- Locks both hinges of a prosthetic wrist at once, and frees both when pushed.
- Datum: wrist axis; y toward the little finger, z toward the palm.
- Slides along y in a 1.62 mm slot through a link that is 15 mm wide.
- Four toothed ears stand beside the link, at y 7.6 to 11.2 on both sides. Upper pair: edge at z 7.8, slots at full width to 9.8. Lower pair: edge at z -4.3, slots at full width to -6.3. All slots are 1.62 mm wide.
- Pushed in, it is the end stop of both hinges: its flat face meets a horn on the upper ear at +y at full flexion, and, of the horns on both lower ears, the one at -y at full extension. There the upper horn reaches down to z 6, the lower ones up to z -2.5.
- A button meets it at y 21.6 and pushes it 4.8 mm toward -y. A catch then holds it after 0.4 mm of return.
- Return spring, 3.6 mm across and 12 mm long, from y -3 to 9 at z -0.4.
- Load: up to 400 N from an ear, across the slot.
- 200 a year.

One flat bolt can reach all four ears, so I cut it by laser from 1.5 mm hard-rolled 301 strip. That leaves 0.12 mm to slide in the slots.

The body is 23 mm wide and 16.1 mm high, and its upper and lower edges stand about 2 mm in the ears' teeth. Near the -y end each edge has a notch, 4.6 mm wide and 2.3 mm deep. Pushed in, the notches come to lie over the ears on that side, while the other end withdraws to y 6.7, clear of its ears. After the catch's 0.4 mm of return both sides are still free.

At the narrow lug, 400 N acting 1.3 mm from the root bends a section of 4.4 x 1.5 mm to about 315 MPa, which suits hard strip. A window of 12.5 x 4 mm takes the spring, which stands out on both faces, and a tongue 7 mm high reaches the button. Pushed in, the tongue's top at z 7.5 catches 1.5 mm of the upper horn, and the lower notch's floor at z -4 catches 1.5 mm of the lower horn at -y.

CAD program (build123d, mm):

```python
"""Lock plunger, drawn flat: x here is the brief's y, y is the brief's z, and z is the thickness."""

from build123d import *

Z = Vector(0, 0, 1)
LOCK_SPRING = (0.4, 3.6, 12)
FLEX_AT = (-14, 21)
FLEX_R = 13.2
EXTEND_AT = (-12, -19.3)
EXTEND_R = 15
EAR_Y = (7.6, 11.2)
LINK_GAP = 3
LOCK_T = 1.5
LOCK_BITE = 2
LOCK_STROKE = 4.8
LOCK_SPRING_Z = -0.4
LOCK_Z = (EXTEND_AT[1] + EXTEND_R - LOCK_BITE, FLEX_AT[1] - FLEX_R + LOCK_BITE)
LOCK_BUTTON = (9, 21.6, 39)
CATCH_SEAT = 0.4
CUT = Mode.SUBTRACT


def up(sketch, z0, z1, mode=Mode.ADD):
    """Extrudes a sketch in (x, y) from z0 to z1."""
    return extrude(Plane.XY.offset(z0) * sketch, z1 - z0, dir=Z, mode=mode)


def pad(x0, x1, y0, y1, r=0):
    with BuildSketch() as s, Locations(((x0 + x1) / 2, (y0 + y1) / 2)):
        RectangleRounded(abs(x1 - x0), abs(y1 - y0), r) if r else Rectangle(abs(x1 - x0), abs(y1 - y0))
    return s.sketch


(low, high), outer, cut = LOCK_Z, EAR_Y[1] + 0.3, LOCK_BITE + 0.3
with BuildPart() as p:
    up(pad(-outer, outer, low, high, 0.4) + pad(0, LOCK_BUTTON[1], 0.5, high - cut, 0.4), 0, LOCK_T)
    for z in LOCK_Z:
        up(pad(LOCK_STROKE - CATCH_SEAT - outer, LOCK_STROKE - EAR_Y[0] + 0.3, z - cut, z + cut, 0.3), 0, LOCK_T, CUT)
    up(pad(-LINK_GAP - 0.5, LOCK_SPRING[2] - LINK_GAP, LOCK_SPRING_Z - 2, LOCK_SPRING_Z + 2), 0, LOCK_T, CUT)

result = p.part
```
